- Job: hold four gearmotors and one cell in the middle of a small robot car.
- Datum: car centre, at the plane where the gearboxes stop upward; y along the car, mm.
- Gearmotors: gearbox 18 long, 10 thick, 18 high, with a can above it, 12 across and flattened to the gearbox's 10. Shafts point outward at y ±19.5, z -11.5, in bushes 4 across. Outer plates stand at x ±11.6, each with two M1.6 countersunk screws, 9 apart at z -8. Motors go in from below.
- Wheel hubs turn at x ±14. The axles must lie level.
- Cell: upright on the centre, up to 17 across.
- Deck: rests at z 16 on four points (±7.7, ±11), held by 2.2 tapping screws from above. Its skirt comes down to z 11.4, and half collars, 4.45 across inside, find the posts' tops.
- Bottom cover: meets z -18; 2.2 screws at (9.8, ±7) and (-9.8, -7). It carries a spring contact whose long arm, up to 10 wide, rises from y 21 to the cell's lower end at the centre and needs 1.2 of room above z -18.
- A contact bar, 3.6 × 0.8, passes down at (-10.1, 5.7).
- Load: 17 N upward at each front wheel when a card is pushed in.
- 5,000 a year; two mould slides at most.

Everything enters from above or below, so a two-plate mould that parts at the gearbox plane does nearly all the work. Only the motor screws come from the side, and they take one slide each way. The material is ABS.

The body is 26.8 mm wide, which leaves 0.6 mm to each hub. Each gearbox has a pocket with 0.2 mm of play and stops under a 1.5 mm floor, which takes the wheel's upward load. Slots open downward let the shaft bushes slide in.

Drafted walls would tilt the axles. So each screw draws the gearbox plate against a narrow rib whose 0.8 mm crest has no draft.

The cell's bore is 17.3 mm at the floor. A slot beside it guides the contact bar, with a flared mouth to find it.

Four posts, 4.6 mm at the foot, rise to the deck and take its screws. End walls reach out to y ±30.2 and shut the gears in. The cover's screw corners are cored from above to avoid thick plastic. So are the flanks beside the cell: at y 0 they would be solid for 4.75 mm, against 1.7 mm in the side walls, and would sink. Each has a drafted slot from above, 1.6 mm wide at its mouth, at x ±10.9 and down to z -16.5: from y -4 to 4 on the +x side, and from y -4 to 1.5 on the contact bar's side, short of the bar's channel. At y 0 that leaves 1.7 mm outside the slot and 1.45 mm toward the cell.

CAD program (build123d, mm):

```python
"""Motor housing. z = 0 is the parting: the underside of the floor on which the gearboxes stop."""

import math
from build123d import *

DRAFT = 1
DEEP_DRAFT = 0.6  # on tall walls that locate something
WALL = 1.4
BEAM = 7.6
TAP_PILOT = 1.7
LEAD_IN = 0.3
WHEEL_R = 18.5
AXLE_Y = 19.5
GEARBOX_W, GEARBOX_T, GEARBOX_UP, GEARBOX_DOWN, GEARBOX_PLATE = 18, 10, 11.5, 6.5, 1
CAN_D = 12
MOTOR_SCREW_D, MOTOR_SCREW_L, MOTOR_SCREW_HEAD, MOTOR_SCREW_RIM = 1.6, 3, 3, 0.3  # ISO 7046 M1.6 x 3
MOTOR_SCREW_PITCH, MOTOR_SCREW_UP, MOTOR_SCREW_X = 9, 3.5, 13.2  # two tapped holes in the output plate; the heads' outer face
GEARBOX_X = 11.6  # its outer plate
MOTOR_X = GEARBOX_X - GEARBOX_T / 2
DECK_TOP, DECK_PLATE = 49, 1.6
DECK_Z = DECK_TOP - DECK_PLATE
DECK_SKIRT = BEAM - DECK_PLATE
BOARD_SCREW_X, BOARD_SCREW_Y, LUG_T = 7.7, 11, 1.4
POST_FOOT_D = 4.6
HOUSING_Z = WHEEL_R + GEARBOX_UP
HOUSING_DOWN = GEARBOX_UP + GEARBOX_DOWN
HOUSING_X, HOUSING_Y, HOUSING_FLOOR = 13.4, 27.2, 1.5
END_X, END_Y = GEARBOX_X - GEARBOX_PLATE, 30.2  # the end walls shut the gears in and leave the brass corners bare
HOUSING_UP = DECK_Z - DECK_SKIRT - 0.1 - HOUSING_Z
POST_H = DECK_Z - LUG_T - HOUSING_Z
MOTOR_PLAY, MOTOR_SEAT_W, MOTOR_SEAT_L = 0.2, 0.8, 12
CELL_BORE = 17.3
COVER_SCREW_X, COVER_SCREW_Y = 9.8, 7
COVER_SCREWS = [(COVER_SCREW_X, COVER_SCREW_Y), (COVER_SCREW_X, -COVER_SCREW_Y), (-COVER_SCREW_X, -COVER_SCREW_Y)]  # three, so the cover fits one way only
CHANNEL_L, CHANNEL_W, LEAF_RELIEF = 5.4, 2, 1.2
FLANK_X, FLANK_W = 10.9, 1.6
FLANK_SLOTS = [(FLANK_X, -4, 4), (-FLANK_X, -4, 1.5)]  # x, and from y to y; the second stops short of the minus bar's channel
SHAFT_SLOT = 4.2
MINUS_X = -10.1
MINUS_Y = 5.7
CONTACT_W = 10
UP = (Align.CENTER, Align.CENTER, Align.MIN)
SIDES = (1, -1)


def lean(height, angle=DRAFT):
    return abs(height) * math.tan(math.radians(angle))


def corners(x, y):
    return [(x, y), (x, -y), (-x, -y), (-x, y)]


def row(count, pitch):
    return [(k - (count - 1) / 2) * pitch for k in range(count)]


def mirrored(half):
    """The whole of an outline from its +x half."""
    return half + [(-x, y) for x, y in reversed(half)]


def block(x0, x1, y0, y1, z0, z1, mode=Mode.ADD):
    with Locations(((x0 + x1) / 2, (y0 + y1) / 2, (z0 + z1) / 2)):
        return Box(abs(x1 - x0), abs(y1 - y0), abs(z1 - z0), mode=mode)


def taper(d0, d1, z0, z1, mode=Mode.ADD):
    """A round post or hole along z: d0 at z0, d1 at z1."""
    low, high = (d0, d1) if z0 < z1 else (d1, d0)
    with Locations((0, 0, min(z0, z1))):
        if low == high:
            return Cylinder(low / 2, abs(z1 - z0), align=UP, mode=mode)
        return Cone(low / 2, high / 2, abs(z1 - z0), align=UP, mode=mode)


def post(d, z0, z1, draft=0.0):
    return taper(d, d - 2 * lean(z1 - z0, draft), z0, z1)


def bore(d, z0, z1, draft=0.0):
    """A hole of d at z0 that widens toward z1."""
    return taper(d, d + 2 * lean(z1 - z0, draft), z0, z1, Mode.SUBTRACT)


def lead_in(d, mouth, way):
    """Chamfers the mouth of a hole that runs on from there along way * z."""
    return taper(d + 2 * LEAD_IN, d, mouth, mouth + way * LEAD_IN, Mode.SUBTRACT)


def pilot(mouth, end):
    """A drafted blind hole in which a tapping screw forms its thread."""
    bore(TAP_PILOT + 0.1 - 2 * lean(end - mouth, DEEP_DRAFT), end, mouth, DEEP_DRAFT)
    lead_in(TAP_PILOT + 0.05, mouth, 1 if end > mouth else -1)


def motor_screws(side):
    """Places of the four gearbox screws in one side wall, in the housing's coordinates; z points outward."""
    return [Plane((side * MOTOR_SCREW_X, y + along, MOTOR_SCREW_UP - GEARBOX_UP), z_dir=(side, 0, 0)).location for y in row(2, 2 * AXLE_Y) for along in row(2, MOTOR_SCREW_PITCH)]


pocket_t, clear = GEARBOX_T + MOTOR_PLAY, MOTOR_SCREW_D + 0.2
with BuildPart() as seat:  # a rib against which a screw draws the output plate; its narrow crest has no draft, so that the axle lies level
    with BuildSketch(Plane.YZ):
        Polygon(*mirrored([(MOTOR_SEAT_W / 2 - lean(MOTOR_SEAT_L, DEEP_DRAFT), -MOTOR_SEAT_L), (MOTOR_SEAT_W / 2, 0)]), align=None)
    extrude(amount=0.5)
    chamfer(seat.edges().group_by(Axis.Z)[0].sort_by(Axis.X)[0], LEAD_IN)
with BuildPart() as housing:
    with BuildSketch(mode=Mode.PRIVATE) as plan:
        RectangleRounded(2 * HOUSING_X, 2 * HOUSING_Y, 0.8)
    with BuildSketch(mode=Mode.PRIVATE) as ends:
        RectangleRounded(2 * END_X, 2 * END_Y, 0.5)
    for outline, up in ((plan, HOUSING_UP), (ends, HOUSING_FLOOR)):
        extrude(outline.sketch, amount=up, taper=DEEP_DRAFT)
        extrude(outline.sketch, amount=-HOUSING_DOWN, taper=DEEP_DRAFT)
    with BuildSketch(Plane.XY.offset(HOUSING_FLOOR)):
        RectangleRounded(2 * (GEARBOX_X + MOTOR_PLAY), 2 * (HOUSING_Y - WALL), 1)
    extrude(amount=HOUSING_UP, taper=-DEEP_DRAFT, mode=Mode.SUBTRACT)
    with BuildSketch():  # gearbox pockets, and the minus bar's channel
        with Locations(*corners(MOTOR_X, AXLE_Y)):
            Rectangle(pocket_t, GEARBOX_W + MOTOR_PLAY)
        with Locations((MINUS_X, MINUS_Y)):
            SlotOverall(CHANNEL_L, CHANNEL_W, rotation=90)
    extrude(amount=-HOUSING_DOWN, taper=-DEEP_DRAFT, mode=Mode.SUBTRACT)
    for side in SIDES:
        with Locations(*[Location((side * GEARBOX_X, at.position.Y), 90 - 90 * side) for at in motor_screws(side)]):
            add(seat.part)
        with Locations(*motor_screws(side)):
            bore(MOTOR_SCREW_HEAD + 0.2, -MOTOR_SCREW_RIM + 0.1, 1)
            taper(MOTOR_SCREW_HEAD + 0.2, clear, -MOTOR_SCREW_RIM + 0.1, -MOTOR_SCREW_RIM - (MOTOR_SCREW_HEAD - clear) / 2, Mode.SUBTRACT)
            bore(clear, 0, -MOTOR_SCREW_L)
    with BuildSketch():  # the cans and the minus bar pass the floor
        with Locations(*corners(MOTOR_X, AXLE_Y)):
            Circle((CAN_D + MOTOR_PLAY) / 2)
        Rectangle(2 * MOTOR_X + pocket_t, 2 * HOUSING_Y, mode=Mode.INTERSECT)
        Rectangle(2 * MOTOR_X - pocket_t, 2 * HOUSING_Y, mode=Mode.SUBTRACT)
        with Locations((MINUS_X, MINUS_Y)):
            SlotOverall(CHANNEL_L, CHANNEL_W, rotation=90)
    extrude(amount=HOUSING_FLOOR, mode=Mode.SUBTRACT)
    with BuildSketch(Plane.XY.offset(HOUSING_FLOOR - LEAD_IN)):
        with Locations((MINUS_X, MINUS_Y)):
            SlotOverall(CHANNEL_L, CHANNEL_W, rotation=90)
    extrude(amount=LEAD_IN, taper=-45, mode=Mode.SUBTRACT)
    bore(CELL_BORE, 0, HOUSING_FLOOR)  # 16340 cell
    bore(CELL_BORE, 0, -HOUSING_DOWN, DEEP_DRAFT)
    block(-CONTACT_W / 2, CONTACT_W / 2, 0, AXLE_Y - GEARBOX_W / 4, -HOUSING_DOWN, LEAF_RELIEF - HOUSING_DOWN, Mode.SUBTRACT)  # room for the contact's long arm
    for side in SIDES:  # slots that take the shaft bushes
        with BuildSketch(Plane.YZ.offset(side * MOTOR_X)):
            with Locations((AXLE_Y, -GEARBOX_UP), (-AXLE_Y, -GEARBOX_UP)):
                Circle(SHAFT_SLOT / 2)
                flare = SHAFT_SLOT / 2 + lean(GEARBOX_DOWN)
                Polygon((-flare, -GEARBOX_DOWN), (flare, -GEARBOX_DOWN), (SHAFT_SLOT / 2, 0), (-SHAFT_SLOT / 2, 0), align=None)
        extrude(amount=side * GEARBOX_T, mode=Mode.SUBTRACT)
    with Locations(*corners(BOARD_SCREW_X, BOARD_SCREW_Y)):
        post(POST_FOOT_D, HOUSING_FLOOR, POST_H, DEEP_DRAFT)
        pilot(POST_H, HOUSING_FLOOR + 3)
    with Locations(*COVER_SCREWS):
        pilot(-HOUSING_DOWN, 7.3 - HOUSING_DOWN)
        bore(2.4, 8.5 - HOUSING_DOWN, HOUSING_FLOOR, DEEP_DRAFT)  # cores the corner out
    with BuildSketch(Plane.XY.offset(HOUSING_FLOOR)):  # cores the flanks beside the cell out, down to a web as thick as the floor
        for x, y0, y1 in FLANK_SLOTS:
            with Locations((x, (y0 + y1) / 2)):
                Rectangle(FLANK_W, y1 - y0)
    extrude(amount=-HOUSING_DOWN, taper=DEEP_DRAFT, mode=Mode.SUBTRACT)

result = housing.part
```
